To give a wooden toy its expression, each of its two self-adhesive googly eyes, 15 mm across, needs a backing that makes it look larger and stand out from the face. The face is a bare plywood board 22 mm wide, with the eye positions on its centre line, 30 mm apart, and screw washers beginning 28.2 mm from its middle; the eye is stuck on 2.3 mm above the backing's centre. A child fits it by hand, it carries about 0.2 g, and 200,000 are needed a year.

The backing carries almost nothing, so looks and easy placing decide it. A plain round disc has no right way up.

At 20 mm across it leaves 1 mm of board above and below. The raised eye reaches 7.5 + 2.3 = 9.8 mm from the centre, so it still lies wholly on the disc, with most of the white showing below it. The two discs keep 10 mm between them and end 25 mm from the middle of the face, clear of the screws.

White foam tape, 2 mm thick, gives the raised look, and its own adhesive holds it to the bare wood. Discs are die cut from the roll.

The model, in build123d:

```python
"""Eye disc."""

from build123d import *

EYE_DISC = 20
EYE_DISC_THICK = 2
UP = (Align.CENTER, Align.CENTER, Align.MIN)

with BuildPart() as disc:
    Cylinder(EYE_DISC / 2, EYE_DISC_THICK, align=UP)

result = disc.part
```
